Each of two stern handles on a survey boat is a bent rod, 9.5 mm thick, whose feet stand 120 mm apart on a plastic wall only 3 mm thick. An M5 screw from inside enters each foot. When the boat is lifted, 200 N act along the wall and square to the line of the feet, 38 mm out from the surface under them. Backing is wanted on both faces of the wall. With two pieces to a handle that makes 800 a year, used wet in fresh water.

The lift tries to rock the handle with 200 × 0.038 = 7.6 N m. A bare foot would resist on half its own width, 4.8 mm, and press into the plastic with about 800 N. A plate 24 mm wide sets the load 3 mm further out, but gives a 12 mm lever and brings that down to about 340 N a foot.

The plate is laser cut from 3.04 mm 5052-H32 and tumbled, so that no sharp edge meets hand or wall. It is 150 mm long, 15 mm beyond each hole's centre, with 6 mm corners, and its two holes are 5.5 mm. Being symmetrical, the same plate fits inside and outside, port and starboard.

The model, in CadQuery:

```python
"""Handle plate."""

import cadquery as cq

PLATE_T = 3.04
HANDLE_SPAN = 120
HANDLE_PLATE = (24, 150, 6)
CLEAR = {3: 3.4, 4: 4.5, 5: 5.5, 6: 6.6, 8: 9, 12: 12.2, 16: 16.5, 22: 22.5}  # clearance holes
SIDES = (-1, 1)  # port, starboard
HANDLE_FEET = [(0, side * HANDLE_SPAN / 2) for side in SIDES]
width, length, corner_r = HANDLE_PLATE
thickness = PLATE_T
holes = HANDLE_FEET
hole_d = CLEAR[5]

result = (
    cq.Workplane("XY")
    .box(width, length, thickness, centered=(True, True, False))
    .edges("|Z")
    .fillet(corner_r)
    .faces(">Z")
    .workplane(origin=(0, 0, thickness))
    .pushPoints(holes)
    .hole(hole_d)
)
```
